A roller conveyor stands on four uprights, each between two flat steel pads of 110 × 50 whose facing surfaces are 512 apart. The pads are bolted at 42 to each side of the centre, and those bolts must stay within reach of a key. Braces 40 square join the uprights with their centres 210 above the lower pad. Conveyor and cartons weigh little, but pallet trucks bump the frame: count on 1 kN sideways, acting 127 above the uprights' upper ends and taken by one upright alone. We make 100 conveyors, so 400 uprights, a year, and they are painted.

The knock governs, not the weight. At 1 kN and 512 + 127 mm the foot sees 639 N m. Box tube of 50 × 50 × 3 with rounded corners has a modulus of about 7,790 mm³, so the stress is 82 MPa, well within S235. The tube matches the pad's width, leaves 17 mm from its face to each bolt's centre, and gives the 40 mm braces a face to be welded to. That face is flat for 38 mm; at the braces' edges the rounded corners leave a gap of under 0.1 mm, which the weld fills.

It is sawn square to 512, with no other machining than one Ø6 hole, 40 from an end. The pads close the tube at both ends, and without that hole the air heated by the last weld would blow out through the seam.

The model, in build123d:

```python
"""Leg."""

from build123d import *

DECK = 140                       # height above the floor of the plate that the lower pads stand on
RAIL_BOTTOM = 668
LEG = 50
LEG_WALL = 3
PAD_T = 8
CUT = Mode.SUBTRACT
SIDE = Plane.XZ


def boss(diameter, z0, z1, points=((0, 0),), on=Plane.XY, mode=Mode.ADD):
    with Locations(*[on.location * Pos(u, v, (z0 + z1) / 2) for u, v in points]):
        Cylinder(diameter / 2, abs(z1 - z0), mode=mode)


def hole(diameter, z0, z1, points=((0, 0),), on=Plane.XY):
    boss(diameter, z0, z1, points, on, CUT)


def box_tube(width, height, wall, length):
    with BuildPart() as tube:
        with BuildSketch():
            RectangleRounded(width, height, 2 * wall)
            RectangleRounded(width - 2 * wall, height - 2 * wall, wall, mode=CUT)
        extrude(amount=length)
    return tube.part


LEG_LENGTH = RAIL_BOTTOM - DECK - 2 * PAD_T

with BuildPart() as leg:
    add(box_tube(LEG, LEG, LEG_WALL, LEG_LENGTH))
    hole(6, 0, LEG / 2, [(0, 40)], SIDE)      # vent for welding

result = leg.part
```
